One swinging plate carries an ironworker's moving blades between two frame plates 70 mm apart. Positions are (right, up) from its pivot, slide raised, in mm.
- Swing: 8.1 degrees down, guided by adjustable pads on both faces, 57 across, at (357, 548), (2, 136) and (743, 24); on the rear face the last is at (729, 24).
- Bushes: 135 outside at the pivot; 90 at (905, 298), where a cylinder pushes 545 kN.
- Blades, 25 thick, cutting faces 34.5 ahead of mid-thickness:
  - flat, 490 x 90, edge centred at (395, 39), rising 8 degrees, four M16 139 apart
  - angle, 160 x 160, tip (200.5, 314.5), tilted 8.1 degrees, M12 at (-50, 50), (-120, 50), (-50, 120) from the tip
  - section, 140 x 230, R55, centre (499, 367), M12 at ±53, ±45
- Notch tool: front (958, 176), tilted 8.1 degrees; M16 42 and 90 behind, 16 mm dowels 18 and 66 behind.
- Stroke pin: M12 at (133, 723).
- Angle and section offcuts pass through.
- 300 yearly.

Four stations, a pivot and a cylinder pin must keep their places on one swinging piece. I make it from S355 plate, flame cut and stress relieved. Faces, seats and bores are then machined on a portal mill.

It is 66 mm thick, which leaves 2 mm on each side for the pads to set. The blade seats are 23.5 mm deep with 42.5 mm of plate behind them. The blades then stand 1.5 mm proud, so they meet the fixed blades while the slide's face stays clear.

Each seat has a shoulder behind the blade's back edge. The cut presses on that shoulder, and the screws only hold the blade in. The flat blade's seat runs 12 mm past each end, so its R11 milled corners don't foul a square blade. Screw heads sink 17 mm into the rear face, because the frame plate is only 2 mm away.

Windows behind the angle and section blades let the offcuts through. At the cylinder's bush the pressure is 545,000 / (90 x 66) = 92 N/mm².

The model, in build123d:

```python
"""Shear slide, raised. x points right, y to the rear and z up.

The origin is the machine's, at floor level: the pivot, from which the brief measures, lies at x = -173, z = 817. y = 0 is mid-thickness.
"""

import math
from build123d import *

FRONT = (0, -1, 0)
REAR = (0, 1, 0)
DOWN = (0, 0, -1)
SIDES = (-1, 1)  # front and rear, or left and right
CUT = Mode.SUBTRACT
METRIC = {4: (0.7, 4.5, 7, 3, 8), 5: (0.8, 5.5, 8.5, 4, 10), 6: (1, 6.6, 10, 5, 11), 8: (1.25, 9, 13, 6, 15), 10: (1.5, 11, 16, 8, 18),
          12: (1.75, 13.5, 18, 10, 20), 16: (2, 17.5, 24, 14, 26), 20: (2.5, 22, 30, 17, 33)}
GAP_Y = 35
PIVOT = (-173, 817)
PIVOT_BUSH_D = 135
SLIDE_Y, SLIDE_TOP, SLING_X = GAP_Y - 2, 1480, 165  # half thickness, top edge, eye bolt
SLIDE_HEEL, SLIDE_NOSE = (-318, 680), (840, 1232)  # corners round the pivot and round the rod pin
BLADE_T = 25
BLADE_GAP = 0.5
FIXED_SEAT, MOVING_SEAT = -GAP_Y - BLADE_T, -GAP_Y + BLADE_GAP + BLADE_T
SLIDE_SUNK = 17
TABLE_Z = 812
FLAT_X, FLAT_L, FLAT_H, RAKE = 222, 490, 90, 8
FLAT_BOLTS = [139 * (k - 1.5) for k in range(4)]
FLAT_OPENING = 44  # between the edges, at the blades' middle
ANGLE_CORNER = (60, 1103)
ANGLE_BLADE, ANGLE_BLADE_BOLTS = 160, [(-50, 50), (-120, 50), (-50, 120)]
ANGLE_OVERLAP = (10, 3)  # at the end of the stroke the tip has passed the fixed blades' edges so far, to the right and downward
SECTION, SECTION_W, SECTION_H, SECTION_R = (327, 1183), 140, 230, 55  # blades
SECTION_PLAY = 1
SECTION_BLADE_BOLTS, BLADE_COVER_BOLTS = ([(a * x, b * z) for a in SIDES for b in SIDES] for x, z in ((53, 45), (90, 30)))
NOTCH_X = 800
NOTCH_L = 110
NOTCH_TOOL_Z = (788, 802, 856)
NOTCH_TOOL_BOLTS = (-90, -42)
NOTCH_DOWELS = (-66, -18)
NOTCH_DOWEL_D = 16
NOTCH_DOWEL_DEEP = 20
TOP_PIN = (620, 1680)
ROD_PIN = (732, 1115)
SHEAR_BUSH_D = 90
SHEAR_STROKE = 135
SHEAR_LENGTH = math.dist(TOP_PIN, ROD_PIN)
SHEAR_ARM, SHEAR_STAND = math.dist(PIVOT, ROD_PIN), math.dist(PIVOT, TOP_PIN)
ARM_ANGLES = [math.acos((SHEAR_ARM ** 2 + SHEAR_STAND ** 2 - (SHEAR_LENGTH + out) ** 2) / (2 * SHEAR_ARM * SHEAR_STAND)) for out in (0, SHEAR_STROKE)]
SWING = math.degrees(ARM_ANGLES[1] - ARM_ANGLES[0])  # of the slide, over the whole stroke
STROKE_PIN = (-40, 1540)
STROKE_THREAD = 12


def facing(at, z, x=None):
    """A place whose z axis points along z."""
    return Location(Plane(origin=at, z_dir=z, x_dir=x))


def on_face(x, y, z, turn=0):
    """A place on the machine's face, turned anticlockwise as the operator sees it."""
    return Pos(x, y, z) * Rot(0, -turn, 0)


def spot(place, x=0, y=0, z=0):
    """Where a point of a placed piece lies."""
    return tuple((place * Pos(x, y, z)).position)


def way(place, x=0, y=0, z=0):
    """Where a direction of a placed piece points."""
    return tuple(Vector(spot(place, x, y, z)) - place.position)


def seen(place, corners):
    """An outline (x, z, corner radius) of a placed piece, in the machine's x and z."""
    return [(*spot(place, x, 0, z)[::2], *radius) for x, z, *radius in corners]


def at_y(points, y):
    return [(x, y, z) for x, z in points]


RAISED = on_face(PIVOT[0], 0, PIVOT[1], SWING) * Pos(-PIVOT[0], 0, -PIVOT[1])  # from the end of the cut to rest
LOWER_BLADE = on_face(FLAT_X, FIXED_SEAT, TABLE_Z - FLAT_H / 2)
UPPER_BLADE = on_face(FLAT_X, MOVING_SEAT - BLADE_T, TABLE_Z + FLAT_OPENING, RAKE) * Pos(0, 0, FLAT_H / 2)
MOVING_ANGLE = RAISED * Pos(ANGLE_CORNER[0] + ANGLE_OVERLAP[0], MOVING_SEAT - BLADE_T, ANGLE_CORNER[1] - ANGLE_OVERLAP[1])
SECTION_BLADES = [on_face(SECTION[0] - lead, y, SECTION[1] + lead) for y, lead in ((FIXED_SEAT, 0), (MOVING_SEAT - BLADE_T, SECTION_PLAY))]
NOTCH_TOOL = RAISED * Pos(NOTCH_X, 0, NOTCH_TOOL_Z[2])
LOWER_BLADE_SCREWS, UPPER_BLADE_SCREWS = (seen(blade, [(x, 0) for x in FLAT_BOLTS]) for blade in (LOWER_BLADE, UPPER_BLADE))
FIXED_SECTION_SCREWS, MOVING_SECTION_SCREWS = (seen(blade, SECTION_BLADE_BOLTS) for blade in SECTION_BLADES)
ANGLE_BLADE_SCREWS = seen(MOVING_ANGLE, ANGLE_BLADE_BOLTS)


def oblong(u0, u1, v0, v1, radius=0):
    return [(u0, v0, radius), (u1, v0, radius), (u1, v1, radius), (u0, v1, radius)]


def outline(plane, corners):
    """A sketch from corners (u, v) or (u, v, radius)."""
    with BuildSketch(plane) as sketch:
        with BuildLine():
            Polyline(*[c[:2] for c in corners], close=True)
        make_face()
        for u, v, *radius in corners:
            if radius and radius[0]:
                fillet(sketch.vertices().sort_by_distance((u, v, 0))[0], radius[0])
    return sketch.sketch


def along_y(corners, y0, y1, mode=Mode.ADD):
    """Extrudes an outline in x and z."""
    extrude(outline(Plane.XZ.offset(-y0), corners), y1 - y0, dir=REAR, mode=mode)


def boss(points, along, diameter, length, mode=Mode.ADD):
    with Locations(*[facing(p, along) for p in points]):
        Cylinder(diameter / 2, length, align=(Align.CENTER, Align.CENTER, Align.MIN), mode=mode)


def drill(points, along, diameter, depth):
    boss(points, along, diameter, depth, CUT)


def clear(points, along, thread, depth, sunk=0):
    """Clearance holes for a screw, counterbored if its head is sunk."""
    drill(points, along, METRIC[thread][1], depth)
    if sunk:
        drill(points, along, METRIC[thread][4], sunk)


def section_outline(over=0):
    """A section blade's outline, so much larger on each side."""
    u, v = SECTION_W / 2 + over, SECTION_H / 2 + over
    return oblong(-u, u, -v, v, SECTION_R)


SLIDE_OUTLINE = [(*SLIDE_HEEL, 125), (-95, SLIDE_HEEL[1], 100),
                 *seen(UPPER_BLADE, [(-FLAT_L / 2 - 22, 2 - FLAT_H / 2, 110), (FLAT_L / 2 + 38, 4 - FLAT_H / 2, 20)]),
                 (515, 795, 10), (615, 795, 10), *seen(NOTCH_TOOL, [(-NOTCH_L - 42, 0, 45), (-2, 0), (-2, 30, 20)]),
                 (SLIDE_NOSE[0], 1055, 60), (*SLIDE_NOSE, 85), (577, 1128, 145), (440, SLIDE_TOP, 140),
                 (20, SLIDE_TOP, 30), *((STROKE_PIN[0] - 28 * s, STROKE_PIN[1] + 28, 15) for s in SIDES), (-110, 1440, 60), (SLIDE_HEEL[0], 1330, 150)]
SLIDE_WINDOWS = [seen(MOVING_ANGLE, [(4 - ANGLE_BLADE, -50, 25), (60, -50, 12), (60, ANGLE_BLADE - 4, 30), (-5, ANGLE_BLADE - 4, 25), (-5, 5, 12), (4 - ANGLE_BLADE, 5, 25)]),
                 seen(SECTION_BLADES[1], oblong(-39, 39, -103, 103, 38))]
MOVING_BLADE_SEATS = [seen(UPPER_BLADE, oblong(-FLAT_L / 2 - 12, FLAT_L / 2 + 12, -FLAT_H / 2 - 20, FLAT_H / 2, 11)),
                      seen(MOVING_ANGLE, oblong(-ANGLE_BLADE, 20, -20, ANGLE_BLADE, 11)),
                      seen(SECTION_BLADES[1] * Pos(0.1, 0, -0.1), section_outline(0.1))]

with BuildPart() as slide:
    along_y(SLIDE_OUTLINE, -SLIDE_Y, SLIDE_Y)
    drill(at_y([PIVOT], -SLIDE_Y), REAR, PIVOT_BUSH_D, 2 * SLIDE_Y)
    drill(at_y([ROD_PIN], -SLIDE_Y), REAR, SHEAR_BUSH_D, 2 * SLIDE_Y)
    for window in SLIDE_WINDOWS:
        along_y(window, -SLIDE_Y, SLIDE_Y, CUT)
    for seat in MOVING_BLADE_SEATS:
        along_y(seat, -SLIDE_Y, MOVING_SEAT, CUT)
    clear(at_y(UPPER_BLADE_SCREWS, SLIDE_Y), FRONT, 16, 2 * SLIDE_Y, sunk=SLIDE_SUNK)
    clear(at_y(ANGLE_BLADE_SCREWS + MOVING_SECTION_SCREWS, SLIDE_Y), FRONT, 12, 2 * SLIDE_Y, sunk=SLIDE_SUNK)
    drill([spot(NOTCH_TOOL, x) for x in NOTCH_TOOL_BOLTS], way(NOTCH_TOOL, z=1), 16, 34)
    drill([spot(NOTCH_TOOL, x) for x in NOTCH_DOWELS], way(NOTCH_TOOL, z=1), NOTCH_DOWEL_D, NOTCH_DOWEL_DEEP)
    drill(at_y([STROKE_PIN], -SLIDE_Y), REAR, STROKE_THREAD, 28)
    drill([(SLING_X, 0, SLIDE_TOP)], DOWN, 20, 42)

result = slide.part
```
